- One of four landing feet of a 92 g toy quadcopter; it also closes the gear room under a rotor.
- Measured in mm from the rotor axis, with z = 0 at the floor and +x outward.
- Above it: a pod with a flat underside at z = 33.2, inside a skirt that hangs to z = 31.5. The skirt's inner face has radius 12.3 about the axis and 6.3 about x = -13.5.
- Inside it: a gear wheel 22 across, from z = 29.7 to 32.2, its pinion 5 across at (-12.8, 0), from z = 29.3 to 32.8, and a shaft head 4 across that reaches down to z = 28.1. All three turn.
- Screws of 1.7 go up through it at (-11.6, ±6.5) and at (14, 0), where the pod's ear has its underside at z = 31.5.
- Landing: 5 N upward at the tip, often with a sideways scrape.
- Cooling air from the motor above must get out.
- 200,000 a year.

A shallow dish and a leg in one piece do both jobs. PP bends in a scrape rather than cracking, and it moulds well at a 0.7 mm wall.

The dish fits inside the skirt with about 0.1 mm to spare and bears on the pod with its rim, so the screws don't carry the landing. It clears the wheel by 1.2 mm below and about 0.4 mm round the teeth, and the pinion by 0.8 mm below.

The leg tapers from 9 to 4.6 mm and is hollow, and the shaft's head turns in its open top. At the tip, 5 N on a ring of 8.6 mm² is only 0.6 MPa. The sideways scrape is worse, so six gussets, about 9 mm deep at the leg, spread it out to the rim.

Six 3.6 mm holes between the gussets let the air out. Everything draws up or down, so the mould has no slides. A web 3 mm wide joins each of the two screw bosses inside the dish to its wall, from the floor up to the rim. Without it the bosses would stand up to 0.06 mm off the wall over their top 1.7 mm, and mould steel that thin can't be made to last. A web 2 mm wide would still leave edges of steel only 0.2 to 0.4 mm thick beside it; at 3 mm they are over 0.8 mm.

The model, in FreeCAD:

```python
"""Foot. Covers the gears from below, bears on the pod with its rim, is screwed at three points and ends in a hollow leg"""

import math
import FreeCAD as App
import Part
from FreeCAD import Vector

THIN = 0.7
DRAFT, PLAY, LEAD_IN = 0.75, 0.15, 0.3
OVERRUN = 2  # a skin runs this far past its parting before it is trimmed
CLEAR_D = 1.9
WELL_TOP = 33.2
POD_R, POD_END_R, POD_SPAN, POD_FLANK_R = 13, 7, 13.5, 25
PLATE_Z, SKIRT_Z = WELL_TOP, 31.5  # the plate's underside and the skirt's rim
EAR_AT = 14
POD_SCREWS = [(-11.6, 6.5), (-11.6, -6.5)]
POD_WINDOW_AT = 7.6
FOOT_Z, FOOT_RIM, LEG_TOP_D, LEG_TIP_D, FOOT_EAR_D, FOOT_VENT_D = 27.8, PLATE_Z, 9, 4.6, 3.6, 3.6
LEG_GUSSETS, LEG_GUSSET = 6, [(2.3, 10.5), (11, 1.6), (21, 1.0)]  # (radius, depth under the foot)
BOSS_WEB_L, BOSS_WEB_W, BOSS_WEB_ANGLE = 1.85, 3, 122  # from the middle of a screw boss into the dish's wall, which it meets squarely

UP = Vector(0, 0, 1)


def slope(degrees):
    return math.tan(math.radians(degrees))


def polar(radius, degrees, centre=(0, 0)):
    return (centre[0] + radius * math.cos(math.radians(degrees)), centre[1] + radius * math.sin(math.radians(degrees)))


def both_sides(half):
    """An anticlockwise outline from its right half."""
    return [*half, *((-x, y) for x, y in reversed(half) if x)]


def polygon(points):
    return Part.makePolygon([*points, points[0]])


def post(d, root, tip):
    """A boss or core pin that is d across at its tip, with draft toward its root."""
    height = abs(tip - root)
    return Part.makeCone(d / 2 + height * slope(DRAFT), d / 2, height, Vector(0, 0, root), Vector(0, 0, tip - root))


def bore(d, mouth, end):
    """A straight hole, upward from its mouth, with a lead-in there."""
    lead_in = Part.makeCone(d / 2 + LEAD_IN * 0.7, d / 2, LEAD_IN, Vector(0, 0, mouth))
    return lead_in.fuse(Part.makeCylinder(d / 2, end - mouth - LEAD_IN, Vector(0, 0, mouth + LEAD_IN)))


def pad(width, length, root, tip, x=0):
    """A rib or pocket that is width by length at its tip, with draft toward its root."""
    ends = []
    for z, grow in ((root, abs(tip - root) * slope(DRAFT)), (tip, 0)):
        a, b = width / 2 + grow, length / 2 + grow
        ends.append(polygon([Vector(x + i * a, j * b, z) for i, j in ((-1, -1), (1, -1), (1, 1), (-1, 1))]))
    return Part.makeLoft(ends, True, True)


def egg(z, radius, end_radius, flank_radius):
    """Two circles, POD_SPAN apart, joined by tangent arcs."""
    x = ((flank_radius - end_radius) ** 2 - (flank_radius - radius) ** 2 - POD_SPAN**2) / (2 * POD_SPAN)
    y = math.sqrt((flank_radius - radius) ** 2 - x * x)
    start, stop = math.degrees(math.atan2(y, -x)), math.degrees(math.atan2(y, -POD_SPAN - x))
    a, b, c = (polar(flank_radius, angle, (x, -y)) for angle in (start, (start + stop) / 2, stop))
    spots = [(a[0], -a[1]), (radius, 0), a, b, c, (-POD_SPAN - end_radius, 0), (c[0], -c[1]), (b[0], -b[1]), (a[0], -a[1])]
    spots = [Vector(p[0], p[1], z) for p in spots]
    return Part.Wire([Part.Arc(*spots[k:k + 3]).toShape() for k in (0, 2, 4, 6)])


def pod_outline(z, depth=0):
    return egg(z, POD_R - depth, POD_END_R - depth, POD_FLANK_R - depth)


def fillet_at(shape, z, radius):
    """Rounds the edges that lie at height z."""
    return shape.makeFillet(radius, [e for e in shape.Edges if abs(e.CenterOfMass.z - z) < 1e-4])


def foot_skin(depth):
    rim = THIN + PLAY / 1.5 + depth
    dish = Part.makeLoft([pod_outline(FOOT_Z + depth, rim + 0.1), pod_outline(FOOT_RIM + OVERRUN, rim - 0.04)], True, True)
    dish = fillet_at(dish, FOOT_Z + depth, THIN + 0.3 - depth)
    leg = Part.makeCone(LEG_TIP_D / 2 - depth, LEG_TOP_D / 2 - depth, FOOT_Z, Vector(0, 0, depth))
    leg = fillet_at(leg, depth, 2 * THIN + 0.2 - depth)
    return dish.fuse(leg).removeSplitter()


above_rim = Part.makeBox(4 * POD_R, 4 * POD_R, 2 * OVERRUN, Vector(-2 * POD_R, -2 * POD_R, FOOT_RIM))
foot = foot_skin(0).cut(above_rim)

# gussets from the leg out to the rim, and an ear for the screw at (14, 0)
gusset = both_sides([*((radius, FOOT_Z - depth) for radius, depth in LEG_GUSSET), (LEG_GUSSET[-1][0], FOOT_Z + THIN)])
web = Part.Face(polygon([Vector(x, -THIN, z) for x, z in gusset])).extrude(Vector(0, 2 * THIN, 0))
web = web.common(pad(4 * POD_R, THIN, FOOT_Z + THIN, gusset[0][1]))
within_rim = Part.makeLoft([pod_outline(z, depth) for z, depth in ((gusset[0][1], 2 * THIN + PLAY), (FOOT_Z + THIN, 2 * THIN - PLAY))], True, True)
webs = [web.rotated(Vector(), UP, 360 * k / LEG_GUSSETS).common(within_rim) for k in range(LEG_GUSSETS // 2)]
foot = foot.multiFuse(webs).removeSplitter()

ear = [post(FOOT_EAR_D, SKIRT_Z, FOOT_Z), pad(FOOT_EAR_D, FOOT_EAR_D - PLAY, SKIRT_Z, FOOT_Z, x=-FOOT_EAR_D / 2)]
foot = foot.multiFuse([s.translated(Vector(EAR_AT, 0, 0)) for s in ear]).removeSplitter()
foot = foot.cut(bore(CLEAR_D, FOOT_Z, SKIRT_Z).translated(Vector(EAR_AT, 0, 0)))
foot = foot.cut(foot_skin(THIN)).removeSplitter()

# screw bosses, each with a web to the wall, so that no thin mould steel has to stand between them
boss = [post(CLEAR_D + 2 * THIN, FOOT_Z + THIN / 2, PLATE_Z), pad(BOSS_WEB_L, BOSS_WEB_W, FOOT_Z + THIN / 2, PLATE_Z, x=BOSS_WEB_L / 2)]
bosses = [s.rotated(Vector(), UP, math.copysign(BOSS_WEB_ANGLE, y)).translated(Vector(x, y, 0)) for x, y in POD_SCREWS for s in boss]
foot = foot.multiFuse(bosses).removeSplitter()
for x, y in POD_SCREWS:
    foot = foot.cut(bore(CLEAR_D, FOOT_Z, PLATE_Z).translated(Vector(x, y, 0)))

for k in range(LEG_GUSSETS):
    x, y = polar(POD_WINDOW_AT + 0.3, (180 + 360 * k) / LEG_GUSSETS)
    foot = foot.cut(Part.makeCylinder(FOOT_VENT_D / 2, THIN, Vector(x, y, FOOT_Z)))

result = foot.removeSplitter()
Part.show(result)
```
